Where two links of a robot arm are screwed together, a ring of sixteen countersunk screws, an index pin and two zero marks lie open in a shallow groove. Something has to cover them.

- The groove's floor is a collar 112 mm across, and the neighbours are about 116 across, except the base's pedestal, which is 113.5.
- Measured from the next housing's face, the collar begins at 0.5 mm and the groove ends at 17.
- On three of the five couplings that housing turns against the collar, so nothing may touch it.
- The cover has to move clear of the groove and back without tools, onto bodies up to 119 mm across, while the arm stays assembled.
- It sees coolant splashes, wiping and knocks at 5 to 40 °C, and carries no load.
- Yearly need: 2,500.

With the arm assembled, a closed ring can only get onto the 119 mm body by stretching, so this is a rubber band. EPDM stands up to water and weather, but it swells in mineral oil, which most cutting coolants carry. Growing by 1 % would take all the grip of its lips. The band is therefore of HNBR, which stands up to all three, and that needs testing in the coolant.

On the collar it is 116 mm outside and 16.7 wide, which leaves 0.3 mm to the turning face. The body is 1.6 mm thick, and its bore is 0.4 mm clear of the collar near the edges, and about 0.2 midway, where the stretched rubber sinks a little.

Only two small lips touch, one near each edge. As moulded they are 1 % smaller than the collar, 110.9 mm on 112, so they grip all round, and keep splashes off the screws. Getting them over 119 mm takes a stretch of about 7 %, easy by hand.

The lips don't fold over: that takes over ten times the force with which the stretched body presses on them. The whole band grows by 1 % instead. Moulded at 116 mm, it would end up 117.1 mm outside, and stand 0.6 mm proud of its 116 mm neighbours. The body is therefore moulded 114.9 mm outside and 111.7 inside, with the lips at 110.9. On the collar it is then flush to about 0.2 mm everywhere but at the base, where it stands 1.25 mm proud. The model below is the band as moulded.

Compression moulding suits a plain ring at this number. The lips are undercuts of 0.4 mm, and the band is simply stretched off the mould's plug.

The part in CadQuery (millimetres):

```python
"""Large band, of HNBR."""

import cadquery as cq

GAP = 0.5  # between the end of a collar and the next housing
BAND_GAP, BAND_LIFT, BAND_GRIP = 0.3, 0.4, 0.99  # the band's lips are this share of the collar across: twice what the mould strays


class Large:
    """Axes 1 to 3. Depths (_z) run from the housing's front face toward its cap."""
    radius, band = 58, 17
    collar = 112


def band_profile(j):
    """It lies in the groove between two links. Drawn as moulded: two lips grip the collar and hold the whole band stretched, which brings its outside flush."""
    tip = BAND_GRIP * j.collar / 2
    bore, outside = tip + BAND_LIFT, tip + j.radius - j.collar / 2
    lips = [corner for z in (-GAP - 1.2, 1.2 - j.band) for corner in ((bore, z + 0.4), (tip, z + 0.2), (tip, z - 0.2), (bore, z - 0.4))]
    return [(bore, -j.band), (outside, -j.band), (outside, -BAND_GAP), (bore, -BAND_GAP), *lips]


def make_band(j):
    return (
        cq.Workplane("XZ")
        .polyline(band_profile(j))
        .close()
        .revolve(360, (0, 0, 0), (0, 1, 0))
        .edges("%CIRCLE")
        .edges(cq.selectors.RadiusNthSelector(-1))
        .chamfer(0.3)
    )


result = make_band(Large)
```
